Each of a drone's two legs is a 25 mm carbon tube that meets the flat underside of the hub at 21° from square, and it must come off in the field without opening the hub. Measured down the leg's axis from that underside, the tube starts at 18 mm and has 4.1 mm cross holes at 30 and 50 mm, lying in the plane of the lean; from the hub four M4 screws come down square to the plate on a 12 mm square round the axis. A hard landing pushes up with 368 N at a point 163 mm outboard, the skin's opening round the joint is 38 mm wide, and 200 are needed a year.

The leg leans but the hub is flat, so the socket is a round bar with its top cut at 21°. It is turned from 32 mm 6061-T6, then the slanted face is milled. Most of the work is thus plain lathe work, and the bar passes the 38 mm opening.

The tube's seat is 25.2 mm, which takes normal tube variation, and leaves a 3.4 mm wall. It runs from 18 to 64 mm, so both cross bolts have metal round them and the leg comes off by those two alone.

The solid top holds four M4 threads, 10 mm deep and square to the face. In the hard landing the socket tips about its outboard edge with 368 × 0.146 = 54 N m. The inner two screws then pull with about 0.95 kN each, which M4 threads of that depth bear.

The part in CadQuery (millimetres):

```python
"""Leg socket."""

import cadquery as cq

PITCH = {2.5: 0.45, 3: 0.5, 4: 0.7, 5: 0.8, 6: 1}
LEAD_IN = 0.3
LOCATE_D = 4.1
LEG_SPLAY = 21
LEG_SOCKET_D, LEG_SOCKET_L, LEG_SOCKET_FLOOR, LEG_SEAT_D, LEG_BOLT_ZS, LEG_THREAD = 32, 64, 18, 25.2, (30, 50), 10  # a leg comes off by its two bolts
LEG_SCREWS = [(x, y) for x in (-6, 6) for y in (-6, 6)]


def drilled_depth(d, thread):
    return thread + 2.5 * PITCH[d]


def tapped(part, points, d, depth):
    part = part.pushPoints(points).hole(d, depth)
    return part.pushPoints(points).hole(d - PITCH[d], drilled_depth(d, depth))


LEG_FACE = cq.Plane.XY().rotated((0, LEG_SPLAY, 0))  # the socket's face against the lower plate

above_face = cq.Workplane(LEG_FACE).rect(4 * LEG_SOCKET_D, 4 * LEG_SOCKET_D).extrude(2 * LEG_SOCKET_D)
bolts = (
    cq.Workplane("YZ")
    .pushPoints([(0, -z) for z in LEG_BOLT_ZS])
    .circle(LOCATE_D / 2)
    .extrude(LEG_SOCKET_D, both=True)
)

socket = (
    cq.Workplane("XY", origin=(0, 0, -LEG_SOCKET_L))
    .circle(LEG_SOCKET_D / 2)
    .extrude(LEG_SOCKET_L + LEG_SOCKET_D)
    .cut(above_face)
    .faces("<Z")
    .workplane()
    .hole(LEG_SEAT_D, LEG_SOCKET_L - LEG_SOCKET_FLOOR)
    .faces("<Z")
    .edges(cq.selectors.RadiusNthSelector(0))
    .chamfer(LEAD_IN)
    .cut(bolts)
)
socket = tapped(socket.copyWorkplane(cq.Workplane(LEG_FACE)), LEG_SCREWS, 4, LEG_THREAD)

result = socket
```
